Front middle of a hand-held drone controller, through which a display is read. Datum: midway between the sticks, face z 0, y upward; mm.
- Grey side covers, 1.5 thick, join along (±50.4, −30), (±29.6, −5), (±29.6, 10.9), (±59.8, 32) and need support there.
- Board: front at z −14; holes for 2.3 screws at (±19.3, −13.3), (±39, 21); 1.7 locating holes at (±19.3, −8.3).
- Display: 44 x 28.5, centre y 9.6, front z −3.2.
- Keys: 7.6 round at (±27.6, −13.9); cross pad 28.2 x 12 at (0, −14.9). Their arms, 1.1 and 1.0 thick, have 1.7 holes at (±35.9, −17.3), (±21.3, −20.4), tops z −2.4; and (16, −20.5), (−16, −9.3), tops z −2.65.
- Rear shell: joint z −14. The shared outline there has a lower edge of radius 525 through (0, −25.6), and an upper edge with corners at (±39.3, 26.5), (±42.5, 28.2), (±56, 25.5). The shell fills the lower edge for |x| under 42.8, up to z −2.8.
- Top edge: USB socket at x 28.3, 7.5 wide, up to z −11.5; antenna neck x −34.5 to −27.3, up to z −5.8; shoulder keys about (±54.3, 24.9), 19.2 long, outer ends 15.5° down, up to z −4.
- Falls of 1 m with 158 g. 60,000 yearly.

A clear pane set in an opaque front would add a part and a joint. Instead the whole middle is smoked polycarbonate, clear enough to read the display and tough in a fall. It is injection moulded between polished halves, with a 1.5 mm wall.

Four bosses reach down to the board for the screws. Ribs run from the lower two to pegs that locate the board. Ribs also stand beside the display.

The round keys have 8 mm openings, 0.2 mm clear all round, and the pad the same gap. Six 1.5 mm pegs pass through the arms' holes and are melted to 2.8 mm heads, so the keys need no screws.

From y −9 to 14.5 a tongue reaches 1.5 mm under each side cover and carries its edge. Beyond that the window gives the covers no support, and they rest on their own walls and screw bosses. This misses the need on about 40 of the joint's 67 mm. The tongue must run from y −20 to 22, with its root notched to clear the key arms' ends at (±35.9, −17.3). The joint leans, so the covers come down onto the window.

The notches for USB socket, antenna, shoulder keys and rear shell are all open toward the back. Core and cavity shut there at 3°, and no slides are needed.

The part in CadQuery (millimetres):

```python
"""Window."""

import math
import cadquery as cq

DRAFT = 0.7
SHUT_OFF = 3  # lean of the notches and open ends at which a mould's halves shut on each other
LEAD_IN = 0.3
PEG_D = 1.5
CASE = [(0, -29.6, 525), (69.2, -21.0, 4.5), (74.2, 0.5, 75), (70.5, 20.0, 5), (56, 25.5, 85), (42.5, 28.2, 2), (39.3, 26.5, 2)]
CASE_TOP = 26.5
CASE_WALL = 1.5
CASE_SEAM = -14
CHEEK_LINE = [(50.4, -30), (29.6, -5), (29.6, 10.9), (59.8, 32)]  # where the grey ends meet the window
APRON_HALF, APRON_TOP = 42.8, -2.8  # the rear shell closes the bottom edge under the window
RIDGE_Y, RIDGE_Z, RIDGE_SLOPE = 3.3, 0.3, 1.8
KEY_D = 7.6
KEY_ARM_Z = -2.4
KEY_ARM_T = 1.1
KEY_ARM = 9
KEY_SPREAD = 56
KEY_PLAY = 0.2
STAKE_D = 2.8
STAKE_HEIGHT = 0.7
MENU_KEY = (27.6, -13.9, 282)
PAD_Y = -14.9
PAD_PEG = (16, -5.6)
PAD_WEB = 1.25
PAD = [(4, -6, 0.6), (6.1, -3.1, 0.5), (12.6, -3.1, 0.6), (14.1, -1.6, 0.6), (14.1, 1.6, 0.6), (12.6, 3.1, 0.6), (6.1, 3.1, 0.5), (4, 6, 0.6)]
PAD_ARM_T = 1
SHOULDER_AT = (54.3, 24.9)
SHOULDER_TILT = 15.5
SHOULDER_LENGTH = 19.2
SHOULDER_FRONT = -4
LCD_SIZE = (44, 28.5)
LCD_FRONT = -3.2
USB_X, USB_RECESS = 28.3, (12, 4.8, 0.4)
ANTENNA_AT = (-31.9, 31.3)
ANTENNA_Z = -8
ANTENNA_SLOT = 4.4
KNUCKLE_NECK = (-2.6, 4.6)
MAIN_T = 1.2
TOP_SCREW, WINDOW_SCREW = (39, 21), (19.3, -13.3)  # right-hand ones
DOWEL, DOWEL_REACH = (*WINDOW_SCREW, 90), 5  # boss with a rib to a peg in the board, and its heading
TONGUE_Y, TONGUE_REACH, TONGUE_Z = (-9, 14.5), 1.5, -1.55  # the window reaches under each cheek
CASE_PILOT = 1.85
CASE_BOSS = 4.7


def mirrored(half):
    """The corners (x, y, radius) of a whole outline, from those with x >= 0 in anticlockwise order."""
    return [*half, *((-x, y, r) for x, y, r in reversed(half) if x)]


def oblong(x0, x1, y0, y1, radius=0):
    return [(x0, y0, radius), (x1, y0, radius), (x1, y1, radius), (x0, y1, radius)]


def outline(corners, z=0.0, inset=0.0):
    """A wire at height z through anticlockwise corners (x, y, radius), moved in by inset."""
    points, edges, ends = [cq.Vector(x, y, z) for x, y, _ in corners], [], []
    for k, point in enumerate(points):
        come, go = (point - points[k - 1]).normalized(), (points[(k + 1) % len(points)] - point).normalized()
        turn = math.atan2(come.cross(go).z, come.dot(go))
        point = point + cq.Vector(0, 0, 1).cross(come + go) * (inset / (1 + come.dot(go)))
        radius = corners[k][2] and max(corners[k][2] - math.copysign(1, turn) * inset, 0.2)
        run = radius * math.tan(abs(turn) / 2)
        ends.append((point - come * run, come, point + go * run))
    for k, (start, come, end) in enumerate(ends):
        if corners[k][2]:
            edges.append(cq.Edge.makeTangentArc(start, come, end))
        edges.append(cq.Edge.makeLine(end, ends[(k + 1) % len(ends)][0]))
    return cq.Wire.assembleEdges(edges)


def lean(height, angle=DRAFT):
    return abs(height) * math.tan(math.radians(angle))


def stepped(corners, *levels):
    """A solid through one outline at several (z, inset)."""
    return cq.Workplane(obj=cq.Solid.makeLoft([outline(corners, z, inset) for z, inset in levels], True))


def drafted(corners, wide, narrow, angle=DRAFT, inset=0.0):
    """A solid that has the outline at height wide and tapers toward height narrow."""
    return stepped(corners, (wide, inset), (narrow, inset + lean(wide - narrow, angle)))


def shut_off(corners, wide, narrow, true, angle=SHUT_OFF, inset=0.0):
    """A notch or open end that has the outline at height true, and tapers from height wide toward height narrow."""
    return drafted(corners, wide, narrow, angle, inset - lean(wide - true, angle))


def post(x, y, d, wide, narrow, angle=DRAFT):
    """A round boss or core pin, d across at height wide, that tapers toward height narrow."""
    height, foot, way = abs(narrow - wide), cq.Vector(x, y, wide), cq.Vector(0, 0, math.copysign(1, narrow - wide))
    if not angle:
        return cq.Workplane(obj=cq.Solid.makeCylinder(d / 2, height, foot, way))
    return cq.Workplane(obj=cq.Solid.makeCone(d / 2, d / 2 - lean(height, angle), height, foot, way))


def peg(x, y, foot, tip, d=PEG_D):
    """A peg with a lead-in at its tip."""
    r, way = d / 2, math.copysign(LEAD_IN, tip - foot)
    return (
        cq.Workplane("XZ")
        .polyline([(0, foot), (r, foot), (r, tip - way), (r - LEAD_IN, tip), (0, tip)])
        .close()
        .revolve(360, (0, 0, 0), (0, 1, 0))
        .translate((x, y, 0))
    )


def both_sides(shape):
    return shape.mirror("YZ", union=True)


WINDOW_HALF = [(0, CHEEK_LINE[0][1], 0), *((x, y, 0) for x, y in CHEEK_LINE), (0, CHEEK_LINE[-1][1], 0)]  # from the middle to the right-hand cheek line
SHOULDER_MIDDLE = (CASE_SEAM + SHOULDER_FRONT) / 2
MAIN_Z = CASE_SEAM - MAIN_T
PAD_ARM_Z = KEY_ARM_Z - PAD_WEB + PAD_ARM_T  # the pad's arms lie 0.6 to 1.1 under the window, and have room to rock


def key_pegs(key):
    x, y, heading = key
    angles = [math.radians(heading + way * KEY_SPREAD) for way in (1, -1)]
    return [(x + KEY_ARM * math.cos(a), y + KEY_ARM * math.sin(a)) for a in angles]


def staked_peg(x, y, grip, seat=KEY_ARM_Z):
    """A peg under the face for a spring arm of that thickness, with its heat-staked head."""
    tip = seat - grip
    return (
        post(x, y, 3, -1, seat)
        .union(post(x, y, PEG_D, seat, tip, 0))
        .union(post(x, y, STAKE_D, tip, tip - STAKE_HEIGHT, 0))
    )


def screw_boss(x, y):
    """A boss that hangs from the face down to the board, with its pilot hole."""
    return post(x, y, CASE_BOSS + 0.25, -1, CASE_SEAM, 0.55).cut(post(x, y, CASE_PILOT + 0.05, CASE_SEAM, -CASE_WALL - 0.6, 0.55))


def boss_rib(length, end):
    """Runs along x from a screw boss at the origin."""
    return drafted(oblong(CASE_BOSS / 2 - 0.5, length, -0.65, 0.65), -1, end)


def dowel(x, y, heading):
    """A rib that stiffens a screw boss, and at its end a post whose peg locates the board."""
    return (
        boss_rib(DOWEL_REACH, CASE_SEAM)
        .union(post(DOWEL_REACH, 0, 2.7, -1, CASE_SEAM))
        .union(peg(DOWEL_REACH, 0, CASE_SEAM, MAIN_Z + 0.1))
        .rotate((0, 0, 0), (0, 0, 1), heading)
        .translate((x, y, 0))
    )


def cheek_tongue(top, bottom):
    """The band along the right-hand cheek line that carries the window's tongue."""
    band = drafted(WINDOW_HALF, top, bottom, inset=-TONGUE_REACH).cut(drafted(WINDOW_HALF, bottom, top, inset=1.3))
    return band.intersect(drafted(oblong(20, 50, *TONGUE_Y), top, bottom))


def usb_recess():
    """A shallow round-ended hollow about the socket, for the plug's body."""
    width, height, depth = USB_RECESS
    half = [(width / 2, CASE_SEAM - 2.4, 2.3), (width / 2, CASE_SEAM, 0), (width / 2 - lean(height, SHUT_OFF), CASE_SEAM + height, 2.3)]
    return (
        cq.Workplane("XY")
        .add(outline(mirrored(half)))
        .toPending()
        .extrude(2)
        .rotate((0, 0, 0), (1, 0, 0), 90)
        .translate((USB_X, CASE_TOP + 1, 0))
        .intersect(stepped(oblong(0, 50, CASE_TOP - depth, 40), (CASE_SEAM - 3, 0.05), (CASE_SEAM, 0), (CASE_SEAM + height + 1, 0.07)))
    )


def beyond_cheek_line():
    """All that lies outside the right-hand cheek line. The joint leans outward toward the rear shell, so that a cheek comes down on the window's end."""
    corners = [(90, CHEEK_LINE[0][1], 0), (90, CHEEK_LINE[-1][1], 0), *WINDOW_HALF[-2:0:-1]]
    return shut_off(corners, 1, CASE_SEAM - 1, 0, inset=-0.03)


def shoulder_notch():
    half = SHOULDER_LENGTH / 2 + KEY_PLAY
    return (
        shut_off(oblong(-half, half, -3, 3), CASE_SEAM - 1, SHOULDER_FRONT + KEY_PLAY, SHOULDER_MIDDLE)
        .rotate((0, 0, 0), (0, 0, 1), -SHOULDER_TILT)
        .translate((*SHOULDER_AT, 0))
    )


def apron_room(play=0.0):
    return drafted(oblong(-APRON_HALF - play, APRON_HALF + play, -32, -19), CASE_SEAM - 1, APRON_TOP + play / 2, SHUT_OFF)


def knuckle_notch(play):
    x, top = ANTENNA_AT[0], ANTENNA_Z + ANTENNA_SLOT / 2
    return shut_off(oblong(x + KNUCKLE_NECK[0], x + KNUCKLE_NECK[1], CASE_TOP - 2.5, CASE_TOP + 2), CASE_SEAM - 1, top, top, inset=-play)


def window_notches():
    """Open toward the rear shell: shoulder keys, antenna knuckle, Micro-USB socket and apron."""
    usb = shut_off(oblong(USB_X - 4, USB_X + 4, CASE_TOP - 2.5, CASE_TOP + 2), CASE_SEAM - 1, CASE_SEAM + 2.9, CASE_SEAM + 2)
    return [both_sides(shoulder_notch()), knuckle_notch(0.07), usb, apron_room(0.1)]


def roof(drop=0.0):
    """All that lies under the window's two gently sloping faces."""
    z, fall = RIDGE_Z - drop, lean(40, RIDGE_SLOPE)
    points = [(RIDGE_Y - 40, z - fall), (RIDGE_Y - 40, -40), (RIDGE_Y + 40, -40), (RIDGE_Y + 40, z - fall), (RIDGE_Y, z)]
    return cq.Workplane("YZ", origin=(-80, 0, 0)).polyline(points).close().extrude(160)


def window_room(wall):
    corners = [(x, y, max(r, 2.6)) for x, y, r in mirrored(CASE)]
    room = stepped(corners, (CASE_SEAM - 1, wall), (0, wall + lean(CASE_SEAM - 1))).intersect(roof(wall))
    # the eaves: all round the sloping faces, without the ridge
    return room.edges().filter(lambda e: -3 < e.Center().z < RIDGE_Z - wall - 0.001).fillet(wall / 2)


window = (
    stepped(mirrored(CASE), (CASE_SEAM, 0), (-1.5, lean(CASE_SEAM + 1.5)), (1, 2.6))
    .intersect(roof())
    .cut(window_room(CASE_WALL))
)
for cutter in [both_sides(beyond_cheek_line()), *window_notches(), usb_recess()]:
    window = window.cut(cutter)

over = beyond_cheek_line().intersect(cq.Workplane("XY", origin=(0, -40, TONGUE_Z)).box(90, 80, 2 - TONGUE_Z, centered=False))
window = window.union(both_sides(cheek_tongue(-1, TONGUE_Z - 1.2).cut(over)))
for x, y in (WINDOW_SCREW, TOP_SCREW):
    window = window.union(both_sides(screw_boss(x, y)))
window = window.union(both_sides(dowel(*DOWEL)))
window = window.union(both_sides(drafted(oblong(LCD_SIZE[0] / 2 + 0.15, LCD_SIZE[0] / 2 + 1.3, 18, CASE_TOP - 1), -1.2, LCD_FRONT - 2.5)))  # ribs beside the display
for x, y in key_pegs(MENU_KEY):
    window = window.union(both_sides(staked_peg(x, y, KEY_ARM_T)))
for side in (1, -1):
    window = window.union(staked_peg(side * PAD_PEG[0], PAD_Y + side * PAD_PEG[1], PAD_ARM_T, PAD_ARM_Z))

window = window.cut(both_sides(post(MENU_KEY[0], MENU_KEY[1], KEY_D + 2 * KEY_PLAY, KEY_ARM_Z, 1, 0)))
window = window.cut(stepped(mirrored(PAD), (KEY_ARM_Z, -KEY_PLAY), (-0.75, -KEY_PLAY), (0.25, -2.2)).translate((0, PAD_Y, 0)))  # dished opening for the pad

result = window
```
